Beside each edge of a conveyor's belt, a 3 mm stainless 304 sheet keeps hands out of the tail rollers. Two of these parts hold each sheet off the machine's side plate, so that a hose and brush can pass behind it.

- Side plate: 5 mm thick, with a 9 mm hole at each fixing point.
- The gap between side plate and sheet is 22 mm.
- The sheet's inner face runs close beside the rollers, so nothing may stand out from it.
- On one side a sliding bar travels through the gap. Its underside passes 17 mm above the axis of the upper fixing point.
- The sheet's lower edge is 15 mm below the axis of the lower fixing point.
- It carries the sheet's weight and knocks from cleaning, with water up to 80 °C.
- The fixing is undone by spanner from outside.
- 120 are needed a year.

Since nothing may stand out on the roller side, the fastening has to end inside the spacer. It is a 22 mm length of 20 mm stainless 304 bar, tapped M8 right through and welded to the sheet. A bolt from outside the side plate screws into it. An M8 x 20 passes 5 mm of plate and takes 15 mm of thread, so its tip stops 7 mm short of the sheet.

The 20 mm diameter gives each spacer a broad, square foot on the plate round the 9 mm hole. It still leaves 17 - 10 = 7 mm under the sliding bar, and 5 mm to the sheet's lower edge for the weld.

Bar of this size only needs sawing, facing, drilling and tapping. Facing sets the length, and with it the gap. Being the same steel as the sheet, it welds without trouble and stands the daily wash. Both rims are chamfered 0.5 mm.

CAD program (build123d, mm):

```python
"""Filler spacer. Two are welded on each filler and hold it 22 off the side plate, where hose, brush and index bar pass"""

from build123d import *

PLATE = 5
MEDIUM_SHEET = 3
EDGE = 0.5  # chamfer of turned ends and mouths
SIDE_Y = 385
INNER_Y = SIDE_Y - PLATE
FILLER_SPACER_D = 20
SLIDE_Y = 370
SLIDE_T = 10
SLIDE_IN = SLIDE_Y - SLIDE_T
RETURN_Y = SLIDE_IN - PLATE  # the three rollers run between faces so far from the middle
HIGH = (Align.CENTER, Align.CENTER, Align.MAX)


def mouths(part):
    """The two edges of a ring's bore."""
    return part.edges().filter_by(lambda edge: edge.is_closed).group_by(SortBy.RADIUS)[0]


outer = FILLER_SPACER_D
bore = 8
length = INNER_Y - RETURN_Y - MEDIUM_SHEET
align = HIGH
mouth = 0
edge = EDGE

with BuildPart() as part:
    Cylinder(outer / 2, length, align=align)
    if edge:
        chamfer(part.edges().filter_by(GeomType.CIRCLE), edge)
    Hole(bore / 2)
    if mouth:
        chamfer(mouths(part), mouth)

result = part.part
```
